- Covers the motor and sliding unit of a powered round knife on a meat slicer. Its front end will carry the knob that sets slice thickness, so it must go back to the same place after service.
- Datum: the knife shaft's axis, and the flat back of the knife guard, measuring away from the blade. The shaft falls 16° that way.
- It stands over a tray whose outer walls are 100 mm apart and end 8 mm above the axis. M4 nuts sit in both walls at 35 and 111 mm, 1 mm below the axis.
- Moving inside: a block 90 mm wide and 29.5 mm high above the axis, and a bridge 30 mm wide and 35 mm high that reaches 155 mm from the guard.
- Fat spray from above, wet wiping.
- 200 a year.

The setting depends on where this cover stops, so I give it a positive stop: its rear edge butts on the knife guard. The four 4.5 mm screw holes have enough play to let it do so.

It is one strip of 1.52 mm 304 sheet, laser-cut and bent four times into an open-bottomed tunnel. The sides are upright to 31 mm above the axis, then slope in to a flat top 60 mm wide at 53 mm, so fat runs off. The block and the bridge both pass underneath.

Inside, the tunnel is 0.1 mm wider than the tray on each side. Its lower edges hang 10 mm below the axis and overlap the tray's walls by 18 mm, so drips leave on the outside.

The length of 159.5 mm keeps the end plate 4.5 mm clear of the bridge at the back of its travel.

CAD program (OpenSCAD, mm):

```openscad
/* Hood. Butts on the knife guard, so that the slice keeps its thickness when it is put back.
The origin is on the knife shaft's axis at the blade's face: y runs toward the blade, with the guard's back at -25, and z points up. */

$fn = 96;
eps = 0.01;

G16 = 1.52;
BEND = 2;  // inside radius
CLEAR = 4.5;
TRAY_HALF = 50;
HOOD_PLAY = 0.1;
GUARD_S = -25;
HOOD_END = -186;
HOOD_HALF = TRAY_HALF + HOOD_PLAY + G16;
HOOD_FLAT = 30;
HOOD_H = [-10, 31, 53];
HOOD_SCREWS = [for (side = [-1, 1], s = [-136, -60]) [side, s]];


// The hood's outline with bends of radius r, all about the same centres; it runs on below the hood's lower edge.
module hood_line(r) {
    low = HOOD_H[0] - 10;
    crease = HOOD_H[1];
    top = HOOD_H[2];
    offset(r = r) offset(delta = -BEND - G16)
        polygon([
            [HOOD_HALF, low], [HOOD_HALF, crease], [HOOD_FLAT, top],
            [-HOOD_FLAT, top], [-HOOD_HALF, crease], [-HOOD_HALF, low]
        ]);
}

// The section of the bent strip.
module strip() {
    intersection() {
        difference() {
            hood_line(BEND + G16);
            hood_line(BEND);
        }
        translate([-HOOD_HALF - 1, HOOD_H[0]])
            square([2 * HOOD_HALF + 2, HOOD_H[2] - HOOD_H[0] + 1]);
    }
}

module along_y(y0, y1) {
    translate([0, y1, 0]) rotate([90, 0, 0])
        linear_extrude(height = y1 - y0) children();
}


difference() {
    along_y(HOOD_END + G16, GUARD_S) strip();
    for (p = HOOD_SCREWS)
        translate([p[0] * HOOD_HALF, p[1], -1]) rotate([0, p[0] * 90, 0])
            translate([0, 0, -G16 - eps]) cylinder(d = CLEAR, h = G16 + 2 * eps);
}
```
